This skirt closes the plinth of a bench instrument along its rear and left side, then follows a rail that projects to the left. Measure from the outline's rear left corner. The rear runs 780 mm to the right corner, where the skirt turns 20 mm forward to meet the front skirt. The left side runs 318 mm forward, then the skirt turns outward for 172 mm to a nose piece. It is joined permanently to the edge of a 12 mm aluminium base plate, which lies 3 mm inside the outline, with corner radii of 6 mm at the rear and 7 mm at the rail, and its underside 26 mm above the bench. The covers above need its top edge at 98 mm, falling to 54 mm between 593 and 645 mm along the rear. It gets wiped with disinfectant; we need 150 a year.

The base plate leaves 3 mm to the outline, so 3 mm sheet fills it exactly and lies against the plate's edge for welding. I choose 5052-H32 because it bends and welds well to an aluminium base.

One strip, about 1.28 m long when flat, covers both sides and the rail. Separate pieces would put weld seams on visible corners. The laser cuts the sloping step in the top edge, with 12 mm radii, while the strip is flat. Three bends follow: two of 9 mm outside radius at the rear corners, which fit the plate's 6 mm, and one the other way at the rail, 7 mm outside.

The ends are plain square edges, to be butt-welded to the front skirt and the nose. There are no holes. The skirt is painted after welding, which also covers the seams against disinfectant.

The part in CadQuery (millimetres):

```python
"""Rear skirt."""

import cadquery as cq

DEPTH = 595
LENGTH = 780
EDGE_R = 9
BEND_R = 7
SHEET = 3
WRAP = 18  # how far the cover above turns round a corner; the skirt turns 2 further
PLINTH_LOW = 26
PLINTH_STEP = 54
DECK_TOP = 98
RAIL_REAR = 318
NOSE_SEAM = 172
REAR_STEP = [(593, DECK_TOP), (645, PLINTH_STEP)]
STEP_R = 12

MIDDLE = (PLINTH_LOW + DECK_TOP) / 2

# the bent sheet, seen from above
skirt = (
    cq.Workplane("XY", origin=(0, 0, PLINTH_LOW))
    .polyline([
        (WRAP + 2, LENGTH),
        (0, LENGTH),
        (0, 0),
        (RAIL_REAR, 0),
        (RAIL_REAR, -NOSE_SEAM),
        (RAIL_REAR + SHEET, -NOSE_SEAM),
        (RAIL_REAR + SHEET, SHEET),
        (SHEET, SHEET),
        (SHEET, LENGTH - SHEET),
        (WRAP + 2, LENGTH - SHEET),
    ])
    .close()
    .extrude(DECK_TOP - PLINTH_LOW)
)

# the two bends at the rear edge, inside and outside
skirt = (
    skirt.edges("|Z")
    .edges(cq.selectors.BoxSelector(
        (SHEET - 1, 0, PLINTH_LOW),
        (SHEET + 1, LENGTH, DECK_TOP),
    ))
    .fillet(EDGE_R - SHEET)
)
skirt = skirt.edges("|Z and <X").fillet(EDGE_R)

# the bend at the rail, inside and outside
skirt = (
    skirt.edges("|Z")
    .edges(cq.selectors.NearestToPointSelector((RAIL_REAR, 0, MIDDLE)))
    .fillet(BEND_R - SHEET)
)
skirt = (
    skirt.edges("|Z")
    .edges(cq.selectors.NearestToPointSelector((RAIL_REAR + SHEET, SHEET, MIDDLE)))
    .fillet(BEND_R)
)

# the step down to the plinth at the rear
step = (
    cq.Workplane("YZ")
    .polyline([*REAR_STEP, (LENGTH + 10, PLINTH_STEP), (LENGTH + 10, DECK_TOP)])
    .close()
    .extrude(DEPTH)
)
skirt = skirt.cut(step)
skirt = (
    skirt.edges("|X")
    .edges(cq.selectors.BoxSelector(
        (-1, REAR_STEP[0][0] - 1, PLINTH_STEP - 1),
        (SHEET + 1, REAR_STEP[1][0] + 1, DECK_TOP + 1),
    ))
    .fillet(STEP_R)
)

result = skirt
```
